A magnet rotor of 7 kg, turning at up to 3,000 rpm, is balanced by adding putty at both ends. This part holds the putty.

- It is glued to the flat end of a steel core, 94 across. Magnets lie round the core out to 105.6 and end flush with it; their field must not be bridged.
- Shaft: 45.05 across. At one end the part also sits between the core and a shaft collar 52 across, which will be turned to suit its thickness.
- Stationary windings begin at a diameter of 109.
- Correction: 100 g mm at each end, in any direction, with putty of 2.5 g/cm³.
- Axial room: 3 mm.
- 12,000 a year.

A steel ring would short the magnets' field at their ends, so this one is brass. It is flat and 2 mm thick, and one stroke of a compound die makes it with all its holes true to the bore.

Twelve holes of 14 mm lie on a circle of 78. Their outer edge reaches a diameter of 92, so the 94 mm core closes each one from behind and makes it a cup. A full cup holds 0.77 g. Five neighbouring cups act together as 3.73, so 3.73 × 0.77 g × 39 mm gives 112 g mm, above the 100 asked. The webs between holes are 6 mm.

The bore of 45.3 slides over the shaft's seat and still leaves a land under the 52 mm collar. The outside is 103, which covers most of the magnets' ends and stays 3 mm clear of the windings.

The part in OpenSCAD (millimetres):

```openscad
// Balance ring. Its holes take the balancing putty: up to 110 g mm a ring.

$fn = 192;

core_bore = 45;
balance_d = 103;
balance_bore = core_bore + 0.3;
balance_t = 2;
balance_hole = 14;
balance_circle = 78;

eps = 0.01;

module annulus(outside, inside) {
    difference() {
        circle(d = outside);
        circle(d = inside);
    }
}

module on_circle(diameter, angles) {
    for (a = angles)
        rotate([0, 0, a])
            translate([diameter / 2, 0, 0])
                children();
}

difference() {
    linear_extrude(height = balance_t)
        annulus(balance_d, balance_bore);

    on_circle(balance_circle, [0:30:330])
        translate([0, 0, -eps])
            cylinder(d = balance_hole, h = balance_t + 2 * eps);
}
```
